Turns a hand knob's rotation into the travel of a spring nut in an air regulator. Heights are from the upper face of its thrust collar, up positive.

- Thrust: 678 N upward, into a washer 12 × 18 × 1 mm under a fixed roof. The roof is 3 mm thick, with a 12.1 mm hole.
- Nut: 8 mm high, M8 × 1 left-hand. Its top face travels from −2.6 to −13.1. It must back off another 0.6 mm and then stop on this part.
- At the nut's lowest point, a 9 mm washer held by an M4 × 8 screw stops it from below.
- Knob: hexagon socket 10.2 to 10.3 mm across flats, from +4 to +13.6. It slides up 4 mm and must still drive, with up to 3 N m.
- Lock: a plate with a 4.4 mm slot, at +13.7 to +16.1, slides in sideways and must then be unable to lift off. Its 7.3 mm keyhole frees it.
- Indoor air, greased thread. 100,000 a year.

A 17 mm collar on an 8 mm screw decides the process. Turned from 17 mm bar, about 70% would be chips, so collar and hexagon are cold headed in C10C steel. Only the thread and the top stud are turned. Zinc plating keeps rust off.

The collar is 2 mm thick, and its underside at −2 stops the nut after the 0.6 mm of back-off. The screw ends at −21.1, where the lowered nut's bottom face arrives, with an M4 hole for the stop screw. The thread runs out in a relief and is weakest over that hole: 56 MPa in torsion at 3 N m, and 29 in compression at 678 N.

An 11.8 mm journal turns in the roof's hole. The 10 mm hexagon fits inside that diameter, so the part enters from below, and it keeps 5.3 mm of engagement with the knob up. Above it a 4 mm stud passes the lock plate's slot, and its 6.5 mm head passes only the keyhole.

The part in FreeCAD (millimetres):

```python
"""Spindle, upright along Z. The upper face of its thrust collar, the brief's zero, is at Z = 88.2.
The stud on its top guides, stops and holds down the lock plate"""

import math

import FreeCAD as App
import Part
from FreeCAD import Vector

GROOVE_W = 2
ROOF_Z = 89.2
ROOF_TOP = 92.2
SCREW_D, TRAVEL, BACK_OFF, JOURNAL_D, COLLAR_D, DRIVE_AF, DRIVE_TOP = 8, 10.5, 0.6, 11.8, 17, 10, 101.5
WASHER_T = 1
NUT_H = 8
COLLAR_TOP = ROOF_Z - WASHER_T
COLLAR_Z = COLLAR_TOP - 2
NUT_TOP = COLLAR_Z - BACK_OFF
SPINDLE_Z = NUT_TOP - NUT_H - TRAVEL
STOP_THREAD, STOP_TAP, STOP_DRILL, STOP_DEPTH = 4, 8.5, 3.3, 10.5
STUD_D, STUD_HEAD_D, STUD_HEAD_Z, SPINDLE_TOP = 4, 6.5, 105.1, 107.1


def cylinder(d, z0, z1):
    """A cylinder on the Z axis from z0 up to z1."""
    return Part.makeCylinder(d / 2, z1 - z0, Vector(0, 0, z0))


def drilled(d, depth):
    """A hole up from the spindle's lower end that ends in the drill's point."""
    point = Part.makeCone(d / 2, 0, 0.3 * d, Vector(0, 0, SPINDLE_Z + depth))
    return cylinder(d, SPINDLE_Z, SPINDLE_Z + depth).fuse(point)


SCREW_RELIEF_D = SCREW_D - 1.4

# screw, relief, collar and journal
screw = cylinder(SCREW_D, SPINDLE_Z, COLLAR_Z - GROOVE_W)
screw = screw.makeChamfer(0.7, [e for e in screw.Edges if e.BoundBox.ZMax < SPINDLE_Z + 0.01])
relief = cylinder(SCREW_RELIEF_D, COLLAR_Z - GROOVE_W, COLLAR_Z)
collar = cylinder(COLLAR_D, COLLAR_Z, COLLAR_TOP)
journal = cylinder(JOURNAL_D, COLLAR_TOP, ROOF_TOP - 0.2)

# hexagon and stud
corner_r = DRIVE_AF / math.cos(math.pi / 6) / 2
corners = [
    Vector(corner_r * math.cos(i * math.pi / 3), corner_r * math.sin(i * math.pi / 3), ROOF_TOP - 0.2)
    for i in range(6)
]
hexagon = Part.Face(Part.makePolygon(corners + corners[:1])).extrude(Vector(0, 0, DRIVE_TOP - (ROOF_TOP - 0.2)))
stud = cylinder(STUD_D, DRIVE_TOP, STUD_HEAD_Z)
head = cylinder(STUD_HEAD_D, STUD_HEAD_Z, SPINDLE_TOP)
head = head.makeChamfer(0.5, [e for e in head.Edges if e.BoundBox.ZMin > SPINDLE_TOP - 0.01])

spindle = screw.multiFuse([relief, collar, journal, hexagon, stud, head])

# threaded hole in the lower end
thread = cylinder(STOP_THREAD, SPINDLE_Z, SPINDLE_Z + STOP_TAP)
spindle = spindle.cut(thread).cut(drilled(STOP_DRILL, STOP_DEPTH))

result = spindle.removeSplitter()
Part.show(result)
```
